On top of a robot's moving arm stage ends a cable chain, which needs a mount and a guide for its last links.

Datum: the stage's side face is x = 0, outward positive; y = 0 is the line of its threads, and z = 0 its top. The face reaches at least 10 mm to either side of that line, with M4 threads at z −60 and −10. The chain's end bracket, 36 mm wide, stands on the plane x = 0 from the inner side, with M4 threads at z 31 and 42.2. With the arm up, the links rise straight to z 127, between x −3 and −27; with it down, to about z 527.

A stiffening strap, 20 x 6.35 mm, lies outside your part from z −70 to 52, under the same screws. Another stage's end passes at y 27.5, and a cover's edge at x 13. That stage's guide rail passes too, from y 21.5 outward, between x −12.5 and −27.5. The robot traverses along x with the arm up, and an emergency stop then swings the chain with 20 N along x. 600 a year.

The part is a channel on a stalk, cut and folded from one piece of 1.9 mm DC01. The channel stands from z 8 to 152, with the arm up past the last straight links, and its flanges reach 11 mm inward along the chain's sides.

Inside it measures 40 mm. Less two bend radii of 2 mm, that leaves exactly 36 mm of flat web for the end bracket, and 2 mm of play beside each link. Outside it reaches y 21.9, so the other stage's end passes 5.6 mm away. The rail comes closer: the flanges end 1.5 mm short of its side, so they must not be made deeper.

The stalk is 20 mm wide, so it stays on the stage's face. Alone it would be too weak: 20 N at z 127 is 2.5 N m, over 200 MPa in 20 x 1.9 mm. The strap takes that bending, so the sheet can stay thin. All four holes are 4.5 mm and shared with the strap. Tumbled and powder-coated.

CAD program (CadQuery, mm):

```python
"""Chain guard. Stands on the final stage and holds the chain's moving end; from the stage's top."""

import cadquery as cq

SHEET = 1.9
BEND_R = 2
CLEAR = {3: 3.4, 4: 4.5, 5: 5.5, 6: 6.6, 8: 9, 10: 11}
STAGE_T = 20
FINAL_TOP = 1110
GUARD_Z, GUARD_SCREWS, GUARD_FLANGE = (1040, 1118, 1262), (1050, 1100), 11
LINK_PITCH, LINK_W = 32, 36
END_SCREWS = (0.65, 1.0)  # in pitches from the end's pin
CHAIN_START, LINKS_BEFORE, LINKS_AFTER = 725, 16, 2  # the chain rises, turns back and comes down to its moving end


def end_screws():
    """The heights at which the screws enter the chain's moving end."""
    pin = CHAIN_START + (LINKS_BEFORE - LINKS_AFTER) * LINK_PITCH
    return [pin - k * LINK_PITCH for k in END_SCREWS]


GUARD_HOLES = [(0, z - FINAL_TOP) for z in (*GUARD_SCREWS, *end_screws())]

half, (z0, z1, z2) = LINK_W / 2 + BEND_R + SHEET, (z - FINAL_TOP for z in GUARD_Z)
path = [(-GUARD_FLANGE, -half), (SHEET, -half), (SHEET, half), (-GUARD_FLANGE, half)]
inside = [(-GUARD_FLANGE, half - SHEET), (0, half - SHEET), (0, SHEET - half), (-GUARD_FLANGE, SHEET - half)]

channel = (
    cq.Workplane("XY", origin=(0, 0, z1))
    .polyline(path + inside)
    .close()
    .extrude(z2 - z1)
    .edges("|Z")
    .filter(lambda e: abs(e.Center().x) < 0.01)
    .fillet(BEND_R)
    .edges("|Z and >X")
    .fillet(BEND_R + SHEET)
)
tongue = cq.Workplane("XY", origin=(0, 0, z0)).box(SHEET, STAGE_T, z1 - z0, centered=(False, True, False))
holes = cq.Workplane("YZ").pushPoints(GUARD_HOLES).circle(CLEAR[4] / 2).extrude(SHEET)

guard = channel.union(tongue).cut(holes)

result = guard
```
